A robot's column turns a little more than one full turn. A lug on it pushes this block along two rods until the block meets an energy absorber.

Heights are from the base's underside, radii from the column's axis, in mm.
- Rods: Ø30, level, at radius 460, heights 156 and 206.
- Lug: 50 wide, from radius 433 to 478, lower end at height 232. The column's rim passes at radius 432, height 285.
- Guard inside at radius 425, housing wall outside at 485.
- Free length between the absorbers: 258. At either end of the column's turn the lug's leading edge stands 67 past the middle, so a block 60 long must move 97 each way.
- The lug must also catch the block when it returns from the other side.
- Absorbers sit round the upper rod and push back with 68 kN at first, then about 54.
- 400 a year.

Length comes from the travel: the lug pushes the block's near face to 67 past the middle, and the absorber begins at 258 / 2 = 129. That leaves 62 mm at most, and I take 60, which gives 99 each way. A section of 45 × 130 is a flat bar, so the part is sawn from C45 and drilled, with no milling.

The block's top stands at height 262. The lug therefore overlaps it by 30 mm, and the rim clears it. When the block meets the absorber, the lug is turned by about 5°, so its edge carries the 68 kN and will mark the C45.

The 45 mm thickness fills most of the gap between guard and wall. It matters on the way back, when the lug arrives at an angle of about 20° and still covers 22 mm of the face.

The lug pushes above the absorber, so the block tends to tip. Two holes 60 mm long on two rods resist that. They are Ø30.5, loose enough to slide dry.

The part in FreeCAD (millimetres):

```python
"""Stop slider. z runs along the rods and y points up; y = 0 lies at height 197, x = 0 at radius 460."""

import FreeCAD as App
import Part
from FreeCAD import Vector

STOP_ROD = 30
STOP_RODS = (156, 206)
SLIDER, SLIDER_T, SLIDER_Z, SLIDER_H = 60, 45, 197, 130

part = Part.makeBox(SLIDER_T, SLIDER_H, SLIDER, Vector(-SLIDER_T / 2, -SLIDER_H / 2, 0))
holes = [Part.makeCylinder((STOP_ROD + 0.5) / 2, SLIDER + 2, Vector(0, z - SLIDER_Z, -1)) for z in STOP_RODS]

result = part.cut(holes)
Part.show(result)
```
